On a hospital child cot, each lowering side slides on two vertical rods that stand outside the corner posts. This short arm holds a rod off its post. One piece must serve at both the top and the bottom of every rod: 4800 a year.

From the post's axis:

- post: vertical tube, 30 mm in diameter; the arm is welded to it;
- rod: 12 mm in diameter, vertical, axis at 36 mm. It is dropped in from above. At the bottom, a 12 mm seat is welded into the arm's underside, on the same axis;
- the outer end is closed by a bought plug that reaches 14 mm in and must not touch the rod.

Loads at the rod: 250 N outward at the top; at the bottom 554 N down, and the blow of a 5.4 kg side dropped 470 mm on to two arms through 5 mm of rubber.

A piece of 20 x 1.5 mm S355 tube carries the steady loads with ease; the dropped side is another matter. The steady load acts 21 mm from the post's face: 554 x 21 = 11.6 N m, or 31 MPa on 375 mm³. The arm yields at 355 x 375 / 21 = 6.3 kN. The dropped side brings 5.4 x 9.81 x 0.47 = 25 J, or 12.4 J to each arm. If the rubber alone took this and gave its whole 5 mm, the force would average 2.5 kN and peak at 5 kN or more, since rubber stiffens as it is squeezed; if it gives less, the peak is higher still. So the drop may bend the arm. Its peak force has to be tested before the piece is made in quantity, and if it comes near 6.3 kN, the rubber must be thicker.

The inner end is coped to the post's 15 mm radius. One 12.3 mm hole goes straight down through both walls at 36 mm. It gives the rod 0.3 mm of play, enough to drop it in, and takes the seat at the bottom equally well, so top and bottom can share the piece.

The outer end is at 57 mm. A 14 mm plug then stops at 43 mm, 1 mm short of the rod.

Saw, cope and drill; the piece is then welded to the post and powder coated with the frame. The open outer end needs no vent.

CAD program (FreeCAD, mm):

```python
"""Stub. Coped to the post, and drilled through for the rod."""

import FreeCAD as App
import Part
from FreeCAD import Vector

POST_D = 30
STUB_D, STUB_WALL, STUB_FROM, STUB_TO = 20, 1.5, 11.5, 57
ROD_OUT = 36
ROD_HOLE = 12.3

start = Vector(0, STUB_FROM, 0)
along = Vector(0, 1, 0)
length = STUB_TO - STUB_FROM
stub = Part.makeCylinder(STUB_D / 2, length, start, along).cut(
    Part.makeCylinder(STUB_D / 2 - STUB_WALL, length, start, along)
)
post = Part.makeCylinder(POST_D / 2, 2 * STUB_D, Vector(0, 0, -STUB_D))
rod = Part.makeCylinder(ROD_HOLE / 2, 2 * STUB_D, Vector(0, ROD_OUT, -STUB_D))

result = stub.cut(post).cut(rod)
Part.show(result)
```
